- Job: the bearing housing at each end of a tapping arm's swing link. A vertical 30 mm shaft runs through it, and the two turn against each other.
- Datum: shaft axis and mid-height.
- Bearings: two needle bearings, 47 mm outside and 17 wide, centred 49.5 above and below; up to 5 kN radial each.
- One end meets a 52 mm thrust washer that must find its own centre: the lower end at the link's base, the upper end at its elbow. The other end is held by a 50 mm cap. Either end must accept either part.
- Link: a plate 62 wide and 122 high lies against a face 30 from the axis. It has four M6 screws at ±22 across and ±51 up, and two 6 mm dowels at (-18, -25) and (18, 25).
- Lock: a pad of 21 mm radius and 72 long sits round the shaft. An M8 lever with a 16 mm stud pushes it at mid-height, square to the link, with up to 9 kN.
- Chips and cutting oil; 600 a year.

The outline is the same over the full height, so the housing is sawn from an extruded 6061 section, 60 × 62 mm, with two rear edges bevelled 15. It is 122 high, as the link's plate is.

Both ends are bored alike, so one piece serves with the thrust bearing below or above. Each has a 52.5 mm recess, 2 deep, which leaves the thrust washer free to centre itself and also takes the cap's rim. Below it is a press seat for the needle bearing. At 5 kN the seat sees 5,000 / (47 × 17) = 6 MPa.

Between the seats the bore is 43 mm over 82 mm of height, which gives the pad room. The lever's thread runs through 9.5 mm of wall.

The link's screws sit 22 mm off centre, where the round bore leaves enough metal for blind M6 threads 10.5 deep.

The model, in build123d:

```python
"""Swivel housing. The shaft's axis is z; z = 0 is the lower end, so mid-height, the datum, is z = 61. The link's face looks to +x, and the lever comes in from -y."""

import math
from functools import cache
from build123d import *

LEAD_IN = 0.5
DRILL_POINT = 140
PITCH = {3: 0.5, 4: 0.7, 5: 0.8, 6: 1, 8: 1.25, 10: 1.5}
TAP_DRILL = {3: 2.5, 4: 3.3, 5: 4.2, 6: 5, 8: 6.8, 10: 8.5}
DOWEL_D = 6
THRUST_OD = 52
NEEDLE_OD = 47
NEEDLE_OUTER_W = 17
BEARING_TIGHT = 0.015  # M7 seats: bored this much under the bearing's outside
HOUSING_L, HOUSING_W, HOUSING_H, HOUSING_BEVEL = 60, 62, 122, 15
HOUSING_BORE = 43
WASHER_SEAT, WASHER_SEAT_D, BEARING_IN = 2, THRUST_OD + 0.5, 3  # the thrust bearing's housing washer is free in its recess
SEAT_D, SEAT_DEPTH = NEEDLE_OD - BEARING_TIGHT, BEARING_IN + NEEDLE_OUTER_W
LOCK_SCREW = 8
LINK_SCREW = 6
LINK_THREAD = 10.5
LINK_SCREWS = [(y, z) for y in (-22, 22) for z in (-51, 51)]  # from the plate's middle
LINK_DOWELS = [(-18, -25), (18, 25)]
LINK_DOWEL_DEPTH = 10
UP = (Align.CENTER, Align.CENTER, Align.MIN)
TO_X = Rot(0, 90, 0)
TO_NEAR = Rot(90, 0, 0)
OVER = Rot(180, 0, 0)


def half_section(*points):
    """A sketch of (radius, z) points, to be revolved about z."""
    with BuildSketch(Plane.XZ) as section:
        Polygon(*points, align=None)
    return section.sketch


def sink(*points):
    """Cuts a hole of that half section below each current location."""
    with BuildPart() as cutter:
        revolve(half_section(*points), Axis.Z)
    add(cutter.part, mode=Mode.SUBTRACT)


def point_length(d):
    return d / 2 / math.tan(math.radians(DRILL_POINT / 2))


def tapped_hole(d, depth):
    """A blind thread, drilled three pitches deeper."""
    core, drilled = TAP_DRILL[d] / 2, depth + 3 * PITCH[d]
    sink((0, 0), (d / 2, 0), (d / 2, -depth), (core, -depth), (core, -drilled), (0, -drilled - point_length(2 * core)))


def seat(d, depth, lead_in=LEAD_IN):
    """A flat-bottomed fitting bore with its lead-in."""
    sink((0, 0), (d / 2 + lead_in, 0), (d / 2, -lead_in), (d / 2, -depth), (0, -depth))


@cache
def make_swivel_housing():
    with BuildPart() as housing:
        with BuildSketch() as section:
            Rectangle(HOUSING_L, HOUSING_W)
            chamfer(section.vertices().group_by(Axis.X)[0], HOUSING_BEVEL)
            Circle(HOUSING_BORE / 2, mode=Mode.SUBTRACT)
        extrude(amount=HOUSING_H)
        with Locations(Pos(0, 0, HOUSING_H), OVER):
            seat(WASHER_SEAT_D, WASHER_SEAT)  # for 51206
            with Locations((0, 0, -WASHER_SEAT)):
                seat(SEAT_D, SEAT_DEPTH - WASHER_SEAT)  # for RNA4906
        with Locations(*[Pos(HOUSING_L / 2, y, HOUSING_H / 2 + z) * TO_X for y, z in LINK_SCREWS]):
            tapped_hole(LINK_SCREW, LINK_THREAD)
        with Locations(*[Pos(HOUSING_L / 2, y, HOUSING_H / 2 + z) * TO_X for y, z in LINK_DOWELS]):
            seat(DOWEL_D, LINK_DOWEL_DEPTH)
        with Locations(Pos(0, 0, HOUSING_H / 2) * TO_NEAR):
            Cylinder(LOCK_SCREW / 2, HOUSING_W / 2, align=UP, mode=Mode.SUBTRACT)  # tapped
    return housing.part


result = make_swivel_housing()
```
